- Carries one driven wheel of a rail robot and turns it from a belt pulley.
- Positions run along the axis from the wheel-side face of the first bearing, positive toward the pulley.
- Wheel hub: bore 15 mm, 5 mm keyway, from −36 to −11. Its end cap reaches 2 mm into the bore and is drawn against the shaft by an M5 screw.
- Lip seal for 15 mm: −9 to −2.
- Two bearings 15 × 35 × 11, at 0 to 11 and 17 to 28; their inner rings turn with the shaft.
- Pulley: bore 12 mm, 4 mm keyway, 38 to 58, clamped by a washer and an M5 screw.
- Loads: 410 N across the axis on the wheel at −25, up to 205 N along the axis at its tread, 40 mm out, about 500 N of belt pull at 48, and 8.2 N m in both directions.
- Damp air on the wheel's side.
- 100 a year.

The wheel overhangs the first bearing's middle by 30.5 mm, and the side force on its tread adds to the bending: 410 N × 30.5 mm + 205 N × 40 mm = 20.7 N m. At 15 mm diameter that is 62 MPa, reversed with every turn. I turn it from quenched and tempered 42CrMo4, which is strong enough without further hardening. The seal's lip needs a harder track, though: from −9 to −2 the shaft is induction-hardened to at least 45 HRC and ground without spiral marks. Zinc would wear off under the lip and upset the bearings' fit, so I plate only the seats of wheel and pulley; from −10.5 to 38 the shaft is masked, and greased against the damp.

A collar 19 mm in diameter and 6 wide fills the gap between the bearings, so each is pressed on from its own end against a shoulder. The wheel's seat is 0.02 mm under size, and the first bearing passes over it freely.

At 38 the shaft steps down to 12 mm, and the pulley is clamped on this shoulder. The end stops at 57.5, half a millimetre inside the pulley, so that the washer presses on the pulley and not on the shaft. The other end stops at −34, where the cap meets it.

Both keyseats are milled 16 mm long. The pulley's key is the tighter one: 8.2 N m at a 6 mm radius on 1.5 × 12 mm gives 76 MPa.

The model, in FreeCAD:

```python
"""Wheel shaft, along Z, which counts from the middle of the rail: the first bearing's wheel-side face is at Z = 72."""

import FreeCAD as App
import Part
from FreeCAD import Vector

UP, DOWN, AFT = Vector(0, 0, 1), Vector(0, 0, -1), Vector(1, 0, 0)
PITCH = {3: 0.5, 4: 0.7, 5: 0.8, 6: 1, 8: 1.25, 10: 1.5, 12: 1.5, 16: 1.5}
LEAD_IN = 0.5
SHAFT_BEARING = (15, 35, 11, 21.4)
WHEEL_W = 28
WHEEL_Y = 33
LEG_Y = 97
HOUSING_Y = 72
HOUSING_PILOT = (42, 3)
DRIVE_SEAT_Y = 36
PULLEY_Y = 110
PULLEY_W = 20
PULLEY_SEAT = 12


def turning(*steps):
    """Round piece about Z, from the corners of its half section: (diameter, z) or (diameter, z, chamfer)."""
    points, line = [Vector(s[0] / 2, 0, s[1]) for s in steps], []
    for k, (point, step) in enumerate(zip(points, steps)):
        beside = points[k - 1], points[(k + 1) % len(points)]
        line += [point + (other - point).normalize() * step[2] for other in beside] if len(step) > 2 else [point]
    section = Part.Face(Part.makePolygon(line + [line[0]]))
    return section.revolve(Vector(0, 0, 0), UP, 360)


def sink(shape, points, out, *steps):
    """Holes whose mouths lie at points and face out; steps are (diameter, depth)."""
    for p in points:
        tool = turning((0, 0), *[(d, -depth) for d, depth in steps])
        tool.Placement = App.Placement(p, App.Rotation(UP, out))
        shape = shape.cut(tool)
    return shape


def tapped(shape, points, out, d, depth):
    """Blind: the tap drill goes two pitches past the thread."""
    core, floor = d - PITCH[d], depth + 2 * PITCH[d]
    return sink(shape, points, out, (d, 0), (d, depth), (core, depth), (core, floor), (0, floor + 0.3 * core))


RIM_Y = (WHEEL_Y + 3, WHEEL_Y + WHEEL_W)
SHAFT_COLLAR = (HOUSING_Y + SHAFT_BEARING[2], LEG_Y + HOUSING_PILOT[1] - SHAFT_BEARING[2])
SHAFT_END = PULLEY_Y + PULLEY_W - 0.5
PULLEY_KEY = (4, 16, PULLEY_Y + 10)
WHEEL_KEY = (5, 16, 50)
KEY_DEPTH = {4: (2.5, 1.8), 5: (3, 2.3)}  # in the shaft, in the hub


def keyseat(shape, d, key):
    """Toward +X."""
    side, length, middle = key
    x, r = d / 2 - KEY_DEPTH[side][0], side / 2
    low, high = middle - length / 2 + r, middle + length / 2 - r
    seat = Part.Wire([
        Part.LineSegment(Vector(x, r, low), Vector(x, r, high)).toShape(),
        Part.Arc(Vector(x, r, high), Vector(x, 0, high + r), Vector(x, -r, high)).toShape(),
        Part.LineSegment(Vector(x, -r, high), Vector(x, -r, low)).toShape(),
        Part.Arc(Vector(x, -r, low), Vector(x, 0, low - r), Vector(x, r, low)).toShape(),
    ])
    return shape.cut(Part.Face(seat).extrude(AFT * side))


def belt_shaft(*inner_end):
    """From its inner end over the bearings and their collar to the pulley's seat."""
    d, seat = SHAFT_BEARING[0], PULLEY_SEAT - 0.02
    shape = turning(*inner_end, (d, SHAFT_COLLAR[0]), (19, SHAFT_COLLAR[0]), (19, SHAFT_COLLAR[1]), (d, SHAFT_COLLAR[1]), (d, PULLEY_Y, 0.3),
                    (seat, PULLEY_Y), (seat, SHAFT_END, LEAD_IN), (0, SHAFT_END))
    shape = keyseat(shape, PULLEY_SEAT, PULLEY_KEY)
    return tapped(shape, [Vector(0, 0, SHAFT_END)], UP, 5, 12.5)


d, end = SHAFT_BEARING[0], DRIVE_SEAT_Y + 2
shaft = belt_shaft((0, end), (d - 0.02, end, 1), (d - 0.02, RIM_Y[1]), (d, RIM_Y[1] + 0.5))
shaft = keyseat(shaft, d, WHEEL_KEY)
shaft = tapped(shaft, [Vector(0, 0, end)], DOWN, 5, 11.5)

result = shaft
Part.show(result)
```
